A bearing whose oval turns at 2,000 r/min bends this toothed cup into a fixed ring; the cup then drives the output at 100:1. Depths run from the front face of the housing's flange, in mm.

- Fixed ring: 202 involute teeth, module 0.4, 20°, tips Ø82.8, roots Ø84.2, ending at depth 12.5. Flank gaps: 0.002 to 0.017.
- Oval bearing: Ø80 when round, depth −1.7 to 10.3. It lifts and sinks the rim 0.43 at depth 4.3.
- Output ring: face at depth 36.5, Ø26 H6 bore. Eight M8 screws on a 40 circle stand 25° to each side of four 5 mm pins on a 35 circle. A Ø52 ring clamps from inside; its Ø26.015 spigot passes through this part and centres it.
- Housing bore: Ø86 at least.
- 178 N m rated, 433 repeated, 841 momentary. Screw friction carries 350 N m, the pins the rest.
- Greased, 7,000 hours. 3,000 a year.

The wall must bend over a thousand million times and still carry 841 N m. I take 42CrMo4, forged as a thick cup and hardened to 38 HRC before any cutting. Quenching the finished wall would move it by 0.02 to 0.04 mm, more than the flank gaps allow. Turning and grinding follow, and the 200 teeth are hobbed on the ground bore.

Barrel and floor are 0.5 mm thick. At the foot of the boss fillet, shear reaches 841,000 / (2π × 27.5² × 0.5) = 354 MPa. The rim keeps 0.79 mm under the roots.

Bending makes the cup flare from its floor, so the flanks taper by 0.39° from their thickest place at depth 10.5. A 0.8 mm chamfer leads the teeth into the ring.

The 3 mm boss matches the Ø52 clamp. Its pin holes are Ø4.99 for a press fit, and 1.8 mm of metal remains beside the screw holes.

The part in FreeCAD (millimetres):

```python
"""Flexspline. The cup in its free state, round. At Z = 4.3 the oval bearing stands 0.43 into its bore on the long axis and springs the rim oval."""

import math
import FreeCAD as App
import Part
from FreeCAD import Vector

EDGE = 0.5  # chamfer on outer edges and lead-ins
FINE_EDGE = 0.3
MODULE = 0.4
PRESSURE_ANGLE = 20
CUP_TEETH = 200
CUP_SHIFT = 3.215  # profile shift, in modules; the teeth keep the size that the hob gives them
LEAD_ANGLE = 0.39  # of each flank to the axis
LEAD_Z = 10.5  # the teeth are thickest here; behind the bearing they are relieved at the same angle
CUP_FRONT_TIP_D, CUP_TIP_D, CUP_REAR_TIP_D = 82.9, 83.2, 82.7
TIP_TAPER_Z = 7  # where they are highest
TOOTH_EDGE = 0.8  # chamfer on the teeth's ends at the mouth, to below their roots; leads them into the ring
CUP_ROOT_D = MODULE * (CUP_TEETH - 2.5 + 2 * CUP_SHIFT)
OVERRUN = 0.1  # a tooth outline runs this far past the turned tips
FLEX_OD = 80
FLEX_INNER_W = 8.6
FLEX_OUTER_W = 12
BALL_Z = FLEX_INNER_W / 2
CUP_MOUTH = BALL_Z - FLEX_OUTER_W / 2
CUP_BORE = FLEX_OD  # H6
CUP_WALL = 0.5  # barrel and diaphragm
CUP_TEETH_END = 12
CUP_RIM_END = 15  # the rim tapers into the barrel
CUP_FLOOR = 33.5  # inner face of the diaphragm
CUP_CORNER_R = 2
BOSS_D = 52
BOSS_T = 3
BOSS_FILLET = 1.5
BOSS_END = CUP_FLOOR + BOSS_T
CENTRE_BORE = 26  # H6, in the cup and the output ring
SEAT_UNDER = 0.01  # comes off the hole, for a press fit
CUP_SCREWS = 8
CUP_PCD = 40
CUP_SCREW_SPREAD = 25  # to each side of a dowel, which leaves 1.8 of metal between their holes
CUP_HOLE_D = 8.4  # ISO 273 fine, for M8
CUP_DOWELS = CUP_SCREWS // 2
CUP_DOWEL_PCD = 35
CUP_DOWEL_D = 5
CUP_DOWEL_SEAT_D = CUP_DOWEL_D - SEAT_UNDER


def polar(radius, angle):
    return radius * math.cos(math.radians(angle)), radius * math.sin(math.radians(angle))


def circle_angles(count, start=0):
    return [start + 360 * i / count for i in range(count)]


def half_tooth(d, teeth, shift):
    """Half the angle, in degrees, of an involute tooth (or a ring's tooth space) on the diameter d."""
    alpha = math.radians(PRESSURE_ANGLE)
    there = math.acos(MODULE * teeth * math.cos(alpha) / d)
    on_pitch_circle = (math.pi / 2 + 2 * shift * math.tan(alpha)) / teeth
    return math.degrees(on_pitch_circle + math.tan(alpha) - alpha - math.tan(there) + there)


def tooth_gap(z):
    """The gap behind the cup's first tooth at the height z, from its root out past the tips."""
    pitch, root, top = 360 / CUP_TEETH, CUP_ROOT_D, CUP_TIP_D + OVERRUN
    relief = math.degrees(abs(z - LEAD_Z) * math.tan(math.radians(LEAD_ANGLE)) / (MODULE * CUP_TEETH / 2))
    flank = [(d / 2, half_tooth(d, CUP_TEETH, CUP_SHIFT) - relief) for d in (root, (root + top) / 2, top)]
    near = [Vector(*polar(r, half), z) for r, half in flank]
    far = [Vector(*polar(r, pitch - half), z) for r, half in flank]
    return Part.Wire([Part.Arc(*near).toShape(), Part.LineSegment(near[-1], far[-1]).toShape(), Part.Arc(*far[::-1]).toShape(),
                      Part.Arc(far[0], Vector(*polar(root / 2, pitch / 2), z), near[0]).toShape()])


def turned_section(corners):
    """A face in the XZ plane. corners: (radius, z, fillet, chamfer); the filleted ones are square."""
    points = [Vector(r, 0, z) for r, z, _, _ in corners]
    turns = []
    for i, (point, (_, _, fillet, chamfer)) in enumerate(zip(points, corners)):
        size = fillet or chamfer
        back_along = (points[i - 1] - point).normalize()
        on_along = (points[(i + 1) % len(points)] - point).normalize()
        start, end = point + back_along * size, point + on_along * size
        turn = []
        if fillet:
            middle = point + (back_along + on_along) * (fillet * (1 - math.sqrt(0.5)))
            turn = [Part.Arc(start, middle, end).toShape()]
        elif chamfer:
            turn = [Part.LineSegment(start, end).toShape()]
        turns.append((start, end, turn))
    edges = []
    for i, (start, _, turn) in enumerate(turns):
        edges += [Part.LineSegment(turns[i - 1][1], start).toShape()] + turn
    return Part.Face(Part.Wire(edges))


def drill_circle(z, pcd, angles, d, depth, sink=0.0):
    """Holes on a circle, from the face at z toward -Z. sink: chamfer at the mouth."""
    down = Vector(0, 0, -1)
    hole = Part.makeCylinder(d / 2, depth - sink, Vector(0, 0, z - sink), down)
    if sink:
        hole = hole.fuse(Part.makeCone(d / 2 + sink, d / 2, sink, Vector(0, 0, z), down))
    return [hole.translated(Vector(*polar(pcd / 2, a), 0)) for a in angles]


CUP_DOWEL_ANGLES = circle_angles(CUP_DOWELS)
CUP_SCREW_ANGLES = [a + side * CUP_SCREW_SPREAD for a in CUP_DOWEL_ANGLES for side in (-1, 1)]

bore, barrel, tip, boss, centre = CUP_BORE / 2, CUP_BORE / 2 + CUP_WALL, CUP_TIP_D / 2, BOSS_D / 2, CENTRE_BORE / 2
back, lip = CUP_FLOOR + CUP_WALL, CUP_FRONT_TIP_D / 2
origin, axis = Vector(0, 0, 0), Vector(0, 0, 1)

gap = Part.makeLoft([tooth_gap(z) for z in (CUP_MOUTH, LEAD_Z, CUP_RIM_END)], True, True)

section = turned_section([
    (bore, CUP_MOUTH, 0, FINE_EDGE),
    (lip, CUP_MOUTH, 0, TOOTH_EDGE),
    (tip, TIP_TAPER_Z, 0, 0),
    (CUP_REAR_TIP_D / 2, CUP_TEETH_END, 0, 0),
    (barrel, CUP_RIM_END, 0, 0),
    (barrel, back, CUP_CORNER_R + CUP_WALL, 0),
    (boss, back, BOSS_FILLET, 0),
    (boss, BOSS_END, 0, FINE_EDGE),
    (centre, BOSS_END, 0, 0),
    (centre, CUP_FLOOR, 0, EDGE),
    (bore, CUP_FLOOR, CUP_CORNER_R, 0),
])
section.rotate(origin, axis, 180 / CUP_TEETH)  # the seam lies in a gap and splits no tooth
cup = section.revolve(origin, axis, 360)
cup = cup.cut(drill_circle(BOSS_END, CUP_PCD, CUP_SCREW_ANGLES, CUP_HOLE_D, BOSS_T))
cup = cup.cut(drill_circle(BOSS_END, CUP_DOWEL_PCD, CUP_DOWEL_ANGLES, CUP_DOWEL_SEAT_D, BOSS_T, FINE_EDGE))
cup = cup.cut([gap.rotated(origin, axis, a) for a in circle_angles(CUP_TEETH)])

result = cup
Part.show(result)
```
